We need the landing leg-and-skid for one side of a 54 kg spraying drone; it stands on two. Heights are from the floor.

Two sockets hang under the body at 497.5 mm, 422 mm apart fore and aft and 165 mm out from the drone's centreline. They are 42 mm deep along the leg and will be bored to suit your section. An M4 bolt crosses each, square to the loop's plane, 33 mm down the leg. The plane of the loop leans 7.5° outward, and in that plane the legs spread 15° fore and aft.

At 150 mm a collar on each leg takes a diagonal brace, which runs level to the drone's centreline, midway between the sockets. One 4 mm rivet holds it, 5 mm further up the leg on the side away from the brace.

Worst case is a landing on this side alone: 530 N up at each leg's foot. Ground is uneven, and chemicals drip on it. Make 2,000 a year.

Legs and skid are one tube, so there is no joint at the foot, where mud and knocks are worst. The tube is 22 x 1.5 mm in 6061.

On flat ground the skid bears between the leg's bend and its raised middle, up to 137 mm inboard of the leg's outermost point. Bending there is at most 530 N x 137 mm = 72.6 N m. Over a section modulus of 464 mm³ that gives 156 MPa, against a yield near 240 in T6, even if the braces do nothing.

All six bends share a 55 mm radius, 2.5 times the diameter, so one bending die does them. The tube is bent in the softer T4 state and aged afterwards.

The middle of the skid rises 18 mm, so the loop stands on its two ends and does not rock on a stone or ridge. The bolt holes go right through; the rivet holes pierce one wall only.

CAD program (CadQuery, mm):

```python
"""Gear loop."""

import math
import cadquery as cq

ARM_Z = 525
RIVET_HOLE = 4.1
BEAM_Y = 150
BEAM_W = 30
BEAM_H = 55
DECK_BOTTOM = ARM_Z - BEAM_H / 2
GEAR_X = 211
GEAR_D, GEAR_WALL, GEAR_BEND = 22, 1.5, 55
GEAR_SPLAY, GEAR_RAKE, GEAR_TOP = 7.5, 15, 494
SKID_HUMP, SKID_RAMP = (110, 18), 182
SLEEVE_SCREW = 33
BRACE_Z = 150
TEE_RIVET = 5


def sin(a):
    return math.sin(math.radians(a))


def cos(a):
    return math.cos(math.radians(a))


LEG_Y = BEAM_Y + BEAM_W / 2
LEG_WAY = cq.Vector(sin(GEAR_RAKE), cos(GEAR_RAKE) * sin(GEAR_SPLAY), -cos(GEAR_RAKE) * cos(GEAR_SPLAY))


def leg_point(z, sx=1):
    """Where a leg's axis passes the height z."""
    p = cq.Vector(GEAR_X, LEG_Y, DECK_BOTTOM) + LEG_WAY * ((z - DECK_BOTTOM) / LEG_WAY.z)
    return cq.Vector(sx * p.x, p.y, p.z)


def leg_frame(sx, z):
    """x up the leg, z away from its brace."""
    up = cq.Vector(-sx * LEG_WAY.x, -LEG_WAY.y, -LEG_WAY.z)
    outward = cq.Vector(sx * BRACE_WAY.x, BRACE_WAY.y, 0)
    return cq.Plane(origin=leg_point(z, sx), xDir=up, normal=outward - up * outward.dot(up))


BRACE_WAY = leg_point(BRACE_Z)


def gear_path():
    """The corners of a loop in its own plane: x along the aircraft, y up from the beam's underside."""
    level = lambda z: (z - DECK_BOTTOM) / cos(GEAR_SPLAY)
    foot, hump = GEAR_D / 2, GEAR_D / 2 + SKID_HUMP[1]
    half = [(leg_point(GEAR_TOP).x, level(GEAR_TOP)), (leg_point(foot).x, level(foot)), (SKID_RAMP, level(foot)), (SKID_HUMP[0], level(hump))]
    return [(-x, y) for x, y in half] + half[::-1]


def leg_station(along, s):
    """A point on a leg in the loop's plane, so far down from the beam."""
    return s * (GEAR_X + along * sin(GEAR_RAKE)), -along * cos(GEAR_RAKE)


LOOP = cq.Location((0, LEG_Y, DECK_BOTTOM), (90 + GEAR_SPLAY, 0, 0))


def make_gear_loop():
    corners = [cq.Vector(x, y, 0) for x, y in gear_path()]
    path = cq.Wire.makePolygon(corners).fillet(GEAR_BEND)
    loop = (
        cq.Workplane(cq.Plane(origin=corners[0], xDir=(0, 0, 1), normal=corners[1] - corners[0]))
        .circle(GEAR_D / 2)
        .circle(GEAR_D / 2 - GEAR_WALL)
        .sweep(path)
    )
    screws = (
        cq.Workplane("XY")
        .pushPoints([leg_station(SLEEVE_SCREW, s) for s in (1, -1)])
        .circle(4.3 / 2)
        .extrude(GEAR_D, both=True)
    )
    loop = loop.cut(screws)
    for s in (1, -1):
        rivet = cq.Workplane(leg_frame(s, BRACE_Z)).moveTo(TEE_RIVET, 0).circle(RIVET_HOLE / 2).extrude(GEAR_D)
        loop = loop.cut(cq.Workplane(obj=rivet.val().moved(LOOP.inverse)))
    return loop


result = make_gear_loop()
```
